A reusable 5 ml laboratory syringe needs its graduated body, 20,000 a year, with a male Luer slip outlet (ISO 80369-7: 3.925 to 3.990 mm at the end, 6% taper, at least 7.5 mm long) and a hold for two fingers while a thumb pushes 30 N, or 3 bar. Measured from its flat nose, which bottoms at empty, the borosilicate plunger has a 0.5 mm chamfer ending at the reading edge, a sealing length from 2.2 to 77.5 mm, 11.2950 to 11.2975 mm in diameter, and a button underside at 90.7 mm. It needs 0.0025 to 0.0075 mm of diametral play, 23 mm of engagement at 5 ml and 10 mm of finger room; the body must show 0.2 ml steps, trap under 0.1 ml, not roll, and bear solvents, bleach and 121 °C steam.

The play fixes the bore at 11.300 to 11.3025 mm, so 5 ml takes 50 mm. Engagement asks for at least 76 mm from floor to mouth and finger room allows 80.7 mm; I take 79.2 mm.

Borosilicate glass 3.3 expands with the plunger and shows the liquid. Tube is shrunk on an arbor and the flange, shoulder and tip are formed on a glass lathe. After annealing and firing the scale, the bore is honed and the cone ground, because heat would spoil both.

- An 11.6 mm relief at the floor lets the hone run out.
- The 1.95 mm wall carries 3 bar easily: hoop stress is 1.2 MPa at the relief.
- A 1.6 mm channel keeps the trapped volume small and leaves about 1.2 mm of wall behind the cone's rounded end.
- The 23.6 mm flange gives fingers 4.2 mm of ledge at its round ends, and two flats stop rolling.
- Marks start 0.5 mm above the floor, 2 mm apart, shallow and round-bottomed so as not to score the glass.

The model, in CadQuery:

```python
"""Barrel: z runs from the end of the tip toward the flange; at empty the plunger's nose rests at FLOOR_Z."""

import math
import cadquery as cq

LUER_D, LUER_TAPER, LUER_L = 3.96, 0.06, 9.3  # male Luer slip, ISO 80369-7
LUER_EDGE = 0.5  # the standard's largest
LUER_BASE_D = LUER_D + LUER_TAPER * LUER_L
ROOT_D, ROOT_Z, ROOT_R = 4.6, 10.6, 2.0
BOSS_D, BOSS_Z, BOSS_R = 8.0, 13.0, 2.0
BARREL_D, BARREL_L = 15.2, 94.3
SHOULDER_Z, SHOULDER_R = 13.5, 2.0
FLANGE_D, FLANGE_FLATS, FLANGE_T = 23.6, 20.2, 2.6
FLANGE_CORNER, FLANGE_EDGE, FLANGE_ROOT = 6.0, 1.2, 1.0
FLANGE_Z = BARREL_L - FLANGE_T
BORE_D = 11.3  # 1 ml in 10 mm
FLOOR_Z, FLOOR_R = 15.1, 0.6  # the plunger's stop
RELIEF_D, RELIEF_L, RELIEF_BLEND, RELIEF_R = 11.6, 3.0, 0.6, 2.0  # the hone runs out here, short of the floor
BORE_Z = FLOOR_Z + RELIEF_L + RELIEF_BLEND
CHANNEL_D = 1.6
FUNNEL_D, FUNNEL_L, FUNNEL_R = 4.0, 2.6, 1.5
MOUTH_R = 0.8  # lead-in for the plunger
NOSE_CHAMFER = 0.5  # leads into the mouth and clears the floor's corner
ZERO_Z = FLOOR_Z + NOSE_CHAMFER
TICK_PITCH, DIVISIONS, MAIN_EVERY = 2.0, 25, 5
TICK_OFFSET, TICK_R = 0.2, 0.4  # round-bottomed and polished, so as not to score the wall
SHORT_ARC, LONG_ARC = 80, 120  # degrees round the barrel, far ends
SHOULDER = [(ROOT_D / 2, ROOT_Z, ROOT_R), (BOSS_D / 2, BOSS_Z, BOSS_R), (BARREL_D / 2, SHOULDER_Z, SHOULDER_R)]
OUTLET = [(0, -1), (CHANNEL_D / 2, -1), (CHANNEL_D / 2, FLOOR_Z - FUNNEL_L, FUNNEL_R), (FUNNEL_D / 2, FLOOR_Z, FUNNEL_R)]
RELIEF = [(RELIEF_D / 2, FLOOR_Z, FLOOR_R), (RELIEF_D / 2, FLOOR_Z + RELIEF_L, RELIEF_R), (BORE_D / 2, BORE_Z)]


def half_section(points):
    """A sketch in the XZ plane, to be revolved about Z."""
    half = cq.Sketch().polygon([p[:2] for p in [*points, points[0]]])
    for r, z, *radius in points:
        if radius:
            half = half.vertices(cq.selectors.NearestToPointSelector((r, z, 0))).fillet(radius[0]).reset()
    return cq.Workplane("XZ").placeSketch(half)


def rim(part, d, z):
    """The circular edge of that diameter at that height."""
    return part.edges("%CIRCLE").filter(lambda e: abs(2 * e.radius() - d) + abs(e.Center().z - z) < 1e-3)


def ticks():
    """Each tick's z, and the radius of its floor about the off-centre axis."""
    for n in range(DIVISIONS + 1):
        angle = math.radians((SHORT_ARC if n % MAIN_EVERY else LONG_ARC) / 2)
        x, y = BARREL_D / 2 * math.cos(angle), BARREL_D / 2 * math.sin(angle)
        yield ZERO_Z + n * TICK_PITCH, math.hypot(x + TICK_OFFSET, y)


# Finger flange, with two flats against rolling
flats = cq.Workplane("XY", origin=(0, 0, FLANGE_Z)).rect(FLANGE_FLATS, 2 * FLANGE_D).extrude(FLANGE_T)
barrel = (
    cq.Workplane("XY", origin=(0, 0, FLANGE_Z))
    .circle(FLANGE_D / 2)
    .extrude(FLANGE_T)
    .intersect(flats)
    .edges("|Z")
    .fillet(FLANGE_CORNER)
    .faces("|Z")
    .edges()
    .fillet(FLANGE_EDGE)
)

# Cone, shoulder and body
body = [(0, 0), (LUER_D / 2, 0, LUER_EDGE), (LUER_BASE_D / 2, LUER_L), *SHOULDER, (BARREL_D / 2, FLANGE_Z), (0, FLANGE_Z)]
barrel = barrel.union(half_section(body).revolve(360, (0, 0, 0), (0, 1, 0)))
barrel = rim(barrel, BARREL_D, FLANGE_Z).fillet(FLANGE_ROOT)

# Channel, funnel, relief and bore
bore = [*OUTLET, *RELIEF, (BORE_D / 2, BARREL_L), (0, BARREL_L)]
barrel = barrel.cut(half_section(bore).revolve(360, (0, 0, 0), (0, 1, 0)))
barrel = rim(barrel, BORE_D, BARREL_L).fillet(MOUTH_R)

# Engraved scale
for z, radius in ticks():
    barrel = barrel.cut(
        cq.Workplane(obj=cq.Solid.makeTorus(radius + TICK_R, TICK_R, cq.Vector(-TICK_OFFSET, 0, z), cq.Vector(0, 0, 1)))
    )

result = barrel
```
